Four wheels carry a hand-pushed hoist trolley inside an aluminium rail, and 1,200 are made a year. Each runs on a flat lip that reaches from 15 to 43 mm from the rail's centre line, where the side wall begins; the ceiling is 88 mm above the lip. The wheel turns on a 6204 bearing, 20 × 47 × 14 mm, whose inner ring occupies 22 to 36 mm from the centre line. The axle's height will follow the wheel. The worst wheel carries 2.2 kN at walking pace, in a dry hall at up to 40 °C, and must roll easily without marking the rail.

A large wheel rolls more easily, so I use the height available: 85 mm diameter leaves 3 mm under the ceiling. The width is 24 mm, from 17 to 41 mm off the centre line, which clears both the slot's edge and the wall by 2 mm.

Acetal runs quietly and is softer than the aluminium. With 1.5 mm chamfers the tread is 21 mm wide, so it carries 105 N/mm. Taking 2.8 GPa for acetal, the contact pressure is about 49 MPa. Flat spots after long standing under load remain to be tested.

The bearing seat is 0.08 mm under size, but a press fit in plastic relaxes. A 5 mm shoulder on the inner side and a groove for a 47 mm circlip therefore hold the bearing. Tread and seat are turned in one chucking so that they run true.

The part in build123d (millimetres):

```python
"""Trolley wheel, about Z; z = 0 is its inner face, 17 mm from the rail's centre line, and z rises toward the side wall."""

from math import radians, sin, tan
from build123d import *

LEAD_IN = 0.5
WHEEL_D = 85
WHEEL_W = 24
WHEEL_IN = 17
WHEEL_SEAT = 22
BEARINGS = {6003: (17, 35, 10), 6004: (20, 42, 12), 6005: (25, 47, 12), 6204: (20, 47, 14), 6804: (20, 32, 7)}


def rounded_wire(corners, radii):
    edges, ends = [], []
    for before, corner, after, r in zip([corners[-1], *corners], corners, [*corners[1:], corners[0]], radii):
        a, b = (before - corner).normalized(), (after - corner).normalized()
        half = radians(a.get_angle(b)) / 2
        ends.append((corner + a * (r / tan(half)), corner + (a + b).normalized() * (r / sin(half) - r) if r else None, corner + b * (r / tan(half))))
    for (start, crown, end), following in zip(ends, [*ends[1:], ends[0]]):
        if crown is not None:
            edges.append(Edge.make_three_point_arc(start, crown, end))
        if (following[0] - end).length > 1e-6:
            edges.append(Edge.make_line(end, following[0]))
    return Wire(edges)


def outline(points, radius=0, less=()):
    """A face through corners (x, y) or (x, y, radius), less some other faces."""
    face = Face(rounded_wire([Vector(p[:2]) for p in points], [p[2] if len(p) > 2 else radius for p in points]))
    face = face if face.normal_at().Z > 0 else -face
    return face.cut(*less).faces()[0] if less else face


def disc(d, x=0, y=0):
    return Pos(x, y) * Face(Wire.make_circle(d / 2))


def posts(points, d, z0, z1, mode=Mode.ADD, plane=Plane.XY):
    extrude([plane.offset(z0) * disc(d, *p) for p in points], amount=z1 - z0, dir=plane.z_dir, mode=mode)


def holes(points, d, z0, z1, plane=Plane.XY):
    posts(points, d, z0, z1, Mode.SUBTRACT, plane)


def spun(outside, inside=None, mode=Mode.ADD):
    """Revolves about Z. Both profiles rise, as (diameter, z) or (diameter, z, corner radius)."""
    inside = inside or [(0, outside[0][1]), (0, outside[-1][1])]
    revolve(Plane.XZ * outline([(p[0] / 2, *p[1:]) for p in [*outside, *reversed(inside)]]), Axis.Z, mode=mode)


def stepped(z, *steps, edge=LEAD_IN):
    """A profile from z through steps of (diameter, up to), chamfered at both ends; a bore has a negative edge."""
    points = []
    for d, to in steps:
        points += [(d, z), (d, to)]
        z = to
    (d0, z0), (d1, z1) = points[0], points[-1]
    return [(d0 - 2 * edge, z0), (d0, z0 + abs(edge)), *points[1:-1], (d1, z1 - abs(edge)), (d1 - 2 * edge, z1)] if edge else points


def bored(z, *steps):
    return stepped(z, *steps, edge=-LEAD_IN)


CENTRE = [(0, 0)]
BORE_CLIPS = {40: 42.5, 47: 49.5}  # DIN 472: bore and groove
BORE_GROOVE = 1.85


def grooved_inside(outside, inside, bore, z):
    with BuildPart() as ring:
        spun(outside, inside)
        holes(CENTRE, BORE_CLIPS[bore], z, z + BORE_GROOVE)
    return ring.part


WHEEL_CLIP = WHEEL_SEAT + BEARINGS[6204][2]
WHEEL_OUT = stepped(0, (WHEEL_D, WHEEL_W), edge=1.5)
WHEEL_BORE = bored(0, (41, WHEEL_SEAT - WHEEL_IN), (BEARINGS[6204][1] - 0.08, WHEEL_W))
WHEEL_GROOVE = (BEARINGS[6204][1], WHEEL_CLIP - WHEEL_IN)

result = grooved_inside(WHEEL_OUT, WHEEL_BORE, *WHEEL_GROOVE)
```
